This is the body of a control cabinet lying flat under a motion platform, within 1,000 × 620 × 240 mm, open at the top and closed at both ends by other panels; 12 a year, for dusty studios. From its front left bottom corner (x right, y back), M5 screws go down into the deck at x 45 and 900, y 80 and 550; M6 posts for a gear plate stand at x 72 (y 80, 262, 556), 445 (80, 352) and 818 (80, 352, 556); M5 lid posts at y 18 (x 60, 490, 920) and y 582 (x 200, 490, 780). The front takes 22 mm devices at x 442, 501 and 580, 128 mm up, and a filter with a 177 mm square cut-out at x 855; the back takes two such filters at x 215 and 655, all 116 mm up, and six M16 glands from x 347.5 at 35 mm pitch, 210 mm up. An M5 earth stud stands at (912, 515), and the deck's own earth screw at (330, 35) must stay reachable.

Floor, front, back and two top lips can be one strip of sheet, so I cut one blank and fold it four times. There are then no seams along the long bottom edges, and every hole is laser-cut in the flat.

The sheet is 1.5 mm DC01 with a 1.5 mm inside radius. Folded, it is 980 × 600 mm and 232 mm high. The 28 mm lips stiffen the long edges, give the lid's seal a flat seat and hold the lid's posts, 18 mm in from the walls.

The deck holes are 6.6 mm for M5 screws, so they forgive errors between cabinet and deck. The holes for pressed-in posts are 8.7 mm for M6 and 7.1 mm for M5. A slot of 90 × 24 mm in the floor leaves the deck's earth screw and its cable lug on bare deck. The front holes are 22.3 mm and the gland holes 16.3 mm.

The model, in CadQuery:

```python
"""Cabinet shell."""

import cadquery as cq

CLEAR = {3: 3.4, 4: 4.5, 5: 5.5, 6: 6.6, 8: 9, 10: 11, 12: 13.5, 16: 17.5}  # ISO 273 medium holes
CABINET_L = 980
CABINET_W = 600
SHEET = 1.5
BEND_R = 1.5
RIM_Z = 232
LIP = 28
LID_SCREWS = [(x, y) for y, inset in ((18, 60), (CABINET_W - 18, 200)) for x in (inset, CABINET_L / 2, CABINET_L - inset)]
CABINET_BOLTS = [(x, y) for x in (45, CABINET_L - 80) for y in (80, CABINET_W - 50)]
GRILLE_CUT = 177
GRILLE_Z = 116
INLET_X = 855
OUTLETS_X = (215, 655)
CONTROL_Z, CONTROL_HOLE, RED_X, GREEN_X, STOP_X = 128, 22.3, 442, 501, 580  # IEC 60947 22 mm holes
RESISTOR_GLAND_Z = 210
RESISTOR_GLANDS_X = [sum(OUTLETS_X) / 2 + 35 * (k - 2.5) for k in range(6)]
PLATE_SCREWS = [(x, y) for x, column in ((72, (80, 262, 556)), (445, (80, 352)), (818, (80, 352, 556))) for y in column]
EARTHS = {"shell": (912, 515), "plate": (345, 95), "deck": (330, 35), "lid": (400, 70)}  # an M5 stud or screw of its own for each
DECK_WINDOW = (EARTHS["deck"][0] + 30, EARTHS["deck"][1]), (90, 24)  # in the floor, round the deck's earth

OUTER_R = SHEET + BEND_R
STANDOFF_D = {3: 4.2, 5: 7.1, 6: 8.7}
CONTROLS = (RED_X, GREEN_X, STOP_X)
GLAND_PLAY = 0.3

inside = (
    cq.Workplane("XY", origin=(0, SHEET, SHEET))
    .box(CABINET_L, CABINET_W - 2 * SHEET, RIM_Z - 2 * SHEET, centered=False)
    .edges("|X")
    .fillet(BEND_R)
)
opening = cq.Workplane("XY", origin=(0, LIP, RIM_Z - 2 * SHEET)).box(
    CABINET_L, CABINET_W - 2 * LIP, 4 * SHEET, centered=False
)
shell = (
    cq.Workplane("XY")
    .box(CABINET_L, CABINET_W, RIM_Z, centered=False)
    .edges("|X")
    .fillet(OUTER_R)
    .cut(inside)
    .cut(opening)
)

front_cuts = (
    cq.Workplane("XZ")
    .pushPoints([(x, CONTROL_Z) for x in CONTROLS])
    .circle(CONTROL_HOLE / 2)
    .pushPoints([(INLET_X, GRILLE_Z)])
    .rect(GRILLE_CUT, GRILLE_CUT)
    .extrude(-SHEET)
)
back_cuts = (
    cq.Workplane("XZ", origin=(0, CABINET_W, 0))
    .pushPoints([(x, GRILLE_Z) for x in OUTLETS_X])
    .rect(GRILLE_CUT, GRILLE_CUT)
    .pushPoints([(x, RESISTOR_GLAND_Z) for x in RESISTOR_GLANDS_X])
    .circle((16 + GLAND_PLAY) / 2)
    .extrude(SHEET)
)
deck_window = cq.Workplane("XY").pushPoints([DECK_WINDOW[0]]).slot2D(*DECK_WINDOW[1]).extrude(SHEET)
shell = shell.cut(front_cuts).cut(back_cuts).cut(deck_window)

for points, d, z in ((CABINET_BOLTS, CLEAR[6], 0), (PLATE_SCREWS, STANDOFF_D[6], 0), ([EARTHS["shell"]], 5, 0), (LID_SCREWS, STANDOFF_D[5], RIM_Z - SHEET)):
    shell = shell.cut(cq.Workplane("XY", origin=(0, 0, z)).pushPoints(points).circle(d / 2).extrude(SHEET))

result = shell
```
